We need the bracket that holds a claw's pivot under the nose plate of a robot arm's gripper. Measure from the gripper's axis, and down from the plate's underside.

- Pivot pin: 8 mm hardened steel, 40 mm long, at 70 mm radius and 18 mm down, square to the radius. It must not work loose.
- Claw: 20 mm wide, rounded to 9 mm radius about the pin. It swings 21°, with a tail that points inward.
- Plate: two M4 threads at 79 mm out, 15.1 mm to each side.
- The claw pushes its pin toward the plate with 7 kN.
- Outer shell: nothing beyond 91 mm radius. In some places a round boss of 8 mm radius stands 89.9 mm out and 24.2 mm to the left, in others to the right. One design serves all.
- Sixty a year.

The load helps here: it presses the bracket onto the plate, so the two M4 screws only keep it in place. What is left is bearing pressure from the pin. Two cheeks of 10 mm share 7 kN at 7,000 / (8 × 20) = 44 MPa, which 7075-T6 takes easily, at a third of steel's weight.

The block is 40.2 mm wide, 27 mm deep and 25 mm high. A slot 20.2 mm wide, open toward the axis, lets the tail swing; a 4 mm wall joins the cheeks behind the claw. The pin hole is reamed 0.02 mm under size, so the pin stays by its press.

A square outer corner would run into the shell's boss. Both outer corners are therefore rounded to 10 mm, and the same piece fits left and right.

Everything but the pin hole is milled or drilled from one direction. The slot's 4.2 mm corners suit an 8 mm cutter.

The part in FreeCAD (millimetres):

```python
"""Claw clevis. The gripper's axis is x = y = 0; z rises toward the plate, whose underside lies at z = 144 (SHELL_L)."""

import FreeCAD as App
import Part
from FreeCAD import Vector

PRESS = 0.02  # a reamer this much under size holds an m6 dowel in aluminium
CLEAR = {2: 2.4, 2.5: 2.9, 3: 3.4, 4: 4.5, 5: 5.5, 6: 6.6, 8: 9}
SHELL_L = 144
PIVOT_X = 70
PIVOT_Z = 126
PIN_D = 8
CLAW_W = 20
CORNER_R = 4.2
CHEEK_T, CLEVIS_X, CLEVIS_SCREW_X, CLEVIS_H = 10, (61, 88), 79, 25
DOWN = Vector(0, 0, -1)

CLEVIS_SCREW_Y = CLAW_W / 2 + 0.1 + CHEEK_T / 2


def upright_edges(shape, x):
    """The vertical edges that stand at x."""
    return [
        e for e in shape.Edges
        if abs(e.CenterOfMass.x - x) < 0.01 and e.BoundBox.XLength < 0.01 and e.BoundBox.YLength < 0.01
    ]


def drill(shape, places, d, depth, way=DOWN):
    """Holes that go down from each place, or along way."""
    return shape.cut([Part.makeCylinder(d / 2, depth, place, way) for place in places])


width, top = CLAW_W + 0.2 + 2 * CHEEK_T, SHELL_L - CLEVIS_H

clevis = Part.makeBox(CLEVIS_X[1] - CLEVIS_X[0], width, SHELL_L - top, Vector(CLEVIS_X[0], -width / 2, top))
clevis = clevis.makeFillet(4, upright_edges(clevis, CLEVIS_X[0]))
clevis = clevis.makeFillet(CHEEK_T, upright_edges(clevis, CLEVIS_X[1]))  # clears the shell's bosses

slot_end = PIVOT_X - 6 + 40 / 2
slot = Part.makeBox(40, CLAW_W + 0.2, SHELL_L - top, Vector(slot_end - 40, -(CLAW_W + 0.2) / 2, top))
slot = slot.makeFillet(CORNER_R, upright_edges(slot, slot_end))
clevis = clevis.cut(slot)

clevis = drill(clevis, [Vector(CLEVIS_SCREW_X, s * CLEVIS_SCREW_Y, SHELL_L) for s in (-1, 1)], CLEAR[4], SHELL_L - top)
clevis = drill(clevis, [Vector(PIVOT_X, width / 2, PIVOT_Z)], PIN_D - PRESS, width, Vector(0, -1, 0))

result = clevis
Part.show(result)
```
